The two upper trays of a serving robot are plastic, and each needs a stiff support between the front and rear columns: 4,000 a year. Each tray is 496 mm wide across the robot and carries 10 kg, and guests put dishes down off centre.

Datum: the middle of the tray's underside, y along the robot. The columns' faces stand at y = ±206. On each column is a ledge 150 mm wide that reaches in to y = ±172, with its top at z = −2. It has slots for M4 screws from below at x = ±68, y = ±186. The tray has bosses for 3.5 mm tapping screws, also from below, at x = ±60 and y = 0 and ±150. The tray's ribs leave room for low nuts above the ledges' slots.

Tall dishes pass underneath, so stay above z = −45. The part is in view and gets splashed.

Stiffness at little depth asks for a channel, laser-cut and bent from 2 mm steel. Its web fills the gap between tray and ledge. Its two flanges hang down outside the ledges, with 3 mm of play on each side.

The web is 160 mm wide, so it rests on the ledge's full width and an off-centre dish can't easily tip it, though the open channel still twists between its ends. It is 396 mm long, which leaves 8 mm to each column. The flanges are 20 mm deep in the middle, where bending is greatest, and taper to 9 mm at the ends.

Two openings of 84 by 130 mm save 0.33 kg. The stress is highest midway between them, where 98 N in the middle gives 9.1 N m and 20 MPa. The channel then sags less than 0.1 mm. With all 98 N at the tray's side, 248 mm out, the nearer flange takes 98 × (0.5 + 248 / 158) = 203 N instead of 49 N. That gives roughly 85 MPa and less than 0.5 mm of sag, and mild steel yields only at 140 MPa or more.

M4 self-clinching nuts go into the web, since nobody can hold a nut under the tray. Black powder coating stands the splashes.

The part in build123d (millimetres):

```python
"""Tray carrier."""

from build123d import *

TRAY_RIBS = (60, 25)
TRAY_SCREWS = [(x * TRAY_RIBS[0], y * TRAY_RIBS[1]) for x in (-1, 1) for y in (-6, 0, 6)]
CARRIER_SIZE, CARRIER_FLANGE, CARRIER_TAPER = (160, 396), (20, 9), 110  # the flanges' depth in the middle and at the ends
LEDGE_SCREW = (68, 186)
SHEET_T = 2
CLEAR = {2.2: 2.6, 3: 3.4, 3.5: 4, 4: 4.5, 5: 5.5, 6: 6.6, 8: 9}  # clearance holes: ISO 273 medium for machine screws; 2.2 and 3.5 are tapping screws
CLINCH = {3: (4.2, 6.3, 1.5), 4: (5.4, 7.9, 2), 5: (6.4, 8.7, 2), 6: (8.7, 11, 4)}  # hole, body, height
Z = Vector(0, 0, 1)
CUT, KEEP = Mode.SUBTRACT, Mode.INTERSECT
LOW = (Align.CENTER, Align.CENTER, Align.MIN)
FAR = 300


def span(width, middle=0):
    return middle - width / 2, middle + width / 2


def corners(x, y, about=(0, 0)):
    return [(about[0] + a * x, about[1] + b * y) for b in (-1, 1) for a in (1, -1)]


def facing(point, way):
    """A place whose z points along way."""
    return Plane(origin=point, z_dir=way).location


def rods(d, points, way, length, mode=Mode.ADD, tip=None):
    """Cylinders from points along way; cones, if the diameter at the tip is given."""
    with Locations(*[facing(p, way) for p in points]):
        if tip is None:
            Cylinder(d / 2, length, align=LOW, mode=mode)
        else:
            Cone(d / 2, tip / 2, length, align=LOW, mode=mode)


def bores(d, points, z=-FAR, length=2 * FAR):
    """Upright holes at the points x, y."""
    rods(d, [(x, y, z) for x, y in points], Z, length, CUT)


def bent(points, t, plane):
    """The section of a strip bent along the middle line through points; the inner radius is one thickness."""
    p = [Vector(*q) for q in points]
    ways = [(b - a).normalized() for a, b in zip(p, p[1:])]
    pairs = list(zip(ways[:1] + ways, ways + ways[-1:]))
    shifts = [Z.cross(a + b) * (t / 2 / (1 + a.dot(b))) for a, b in pairs]
    with BuildSketch(plane) as section:
        Polygon(*[q - s for q, s in zip(p, shifts)], *[q + s for q, s in zip(p, shifts)][::-1], align=None)
        for q, s, (a, b) in list(zip(p, shifts, pairs))[1:-1]:
            inward = s if a.cross(b).Z > 0 else -s
            fillet(section.vertices().sort_by_distance(q + inward)[0], t)
            fillet(section.vertices().sort_by_distance(q - inward)[0], 2 * t)
    return section.sketch


def rounded(size, radius, plane, less=0):
    with BuildSketch(plane) as outline:
        RectangleRounded(size[0] - 2 * less, size[1] - 2 * less, radius - less)
    return outline.sketch


t, (deep, shallow) = SHEET_T, CARRIER_FLANGE
x, end, z = CARRIER_SIZE[0] / 2 - t / 2, CARRIER_SIZE[1] / 2, -t / 2
with BuildPart() as carrier:
    extrude(bent([(-x, -deep), (-x, z), (x, z), (x, -deep)], t, Plane.XZ), amount=end, both=True)
    with BuildSketch(Plane.YZ):
        Polygon((-end, 0), (-end, -shallow), (CARRIER_TAPER - end, -deep), (end - CARRIER_TAPER, -deep), (end, -shallow), (end, 0), align=None)
    extrude(amount=FAR, both=True, mode=KEEP)
    for middle in span(170):
        extrude(rounded((84, 130), 20, Plane((0, middle, 0))), amount=-t, mode=CUT)
    bores(CLEAR[3.5], TRAY_SCREWS)
    bores(CLINCH[4][0], corners(*LEDGE_SCREW))

result = carrier.part
```
